A robot's waist turns 243° each way before its end stop acts, more than a fixed stop allows. This ring adds the missing travel: it lies loose on the base's neck and is dragged round by the shoulder until it meets a peg, 160° either way from its middle position.

The neck is 148 mm across and rises from a flat seat. The peg is 10 mm across, 89 mm from the axis, and stands 7 mm out of the seat with a 0.8 mm chamfer. A steel block, 28 mm wide, is welded on top of the ring between radii 79.5 and 99.5 mm. Rubber buffers on its sides, flush with its foot, sweep over the peg. The shoulder's lugs pass 11 mm above the seat. Four M4 screws in the neck keep the ring down; their heads start 8.5 mm above the seat and reach out to 78 mm radius.

In a crash the block is pushed round with an estimated 11 kN. Yearly need: 400.

The thickness has a window. The buffers must clear the 7 mm peg, and the ring must turn under the screw heads at 8.5 mm; 8 mm leaves 1 and 0.5 mm. The lugs, at 11 mm, pass 3 mm above it.

The ring runs from 74.5 to 83 mm radius. That is 0.5 mm clear of the neck, so it turns freely, and 1 mm inside the peg. Only a tooth, 40° wide and out to 100 mm, can meet the peg. It also carries the welded block, so the crash force goes from block to peg through solid plate rather than round the thin ring.

Each flank of the tooth has a round seat of 5.5 mm radius that lies close round the peg, so the contact spreads as the steel beds in. The mean bearing pressure is then 11,000 / (10 × 6.2) = 177 MPa, under the 235 MPa yield of S235.

A laser cuts ring, tooth and seats in one outline. Zinc plating follows once the block is on.

The model, in CadQuery:

```python
"""Stop ring."""

import math
import cadquery as cq


def polar(length, degrees):
    return (length * math.cos(math.radians(degrees)), length * math.sin(math.radians(degrees)))


STOP_T = 8
STOP_NECK = 148
STOP_RIM = 83
STOP_R = 100
STOP_TRAVEL = 160
PEG = (10, 30)
PEG_R = 89


def sector(inner, outer, middle, half, t):
    """A piece of a ring about the origin, half an angle each side of middle."""
    near, far = ([polar(r, middle + k * half) for k in (-1, 0, 1)] for r in (inner, outer))
    return (
        cq.Workplane("XY")
        .moveTo(*near[0])
        .threePointArc(near[1], near[2])
        .lineTo(*far[2])
        .threePointArc(far[1], far[0])
        .close()
        .extrude(t)
    )


def stop_ring():
    """Its tooth looks back, and has a round seat for the peg in each flank."""
    seat = STOP_RIM + 0.5
    seats = [
        cq.Vector(polar(PEG_R, s * STOP_TRAVEL))
        + cq.Vector(polar(PEG_R - seat - PEG[0] / 2, s * (STOP_TRAVEL - 90)))
        for s in (-1, 1)
    ]
    return (
        cq.Workplane("XY")
        .circle(STOP_RIM)
        .circle(STOP_NECK / 2 + 0.5)
        .extrude(STOP_T)
        .union(sector(STOP_RIM - 1, STOP_R, 180, 180 - STOP_TRAVEL, STOP_T))
        .cut(cq.Workplane("XY").pushPoints(seats).circle(PEG_R - seat).extrude(STOP_T))
    )


result = stop_ring()
```
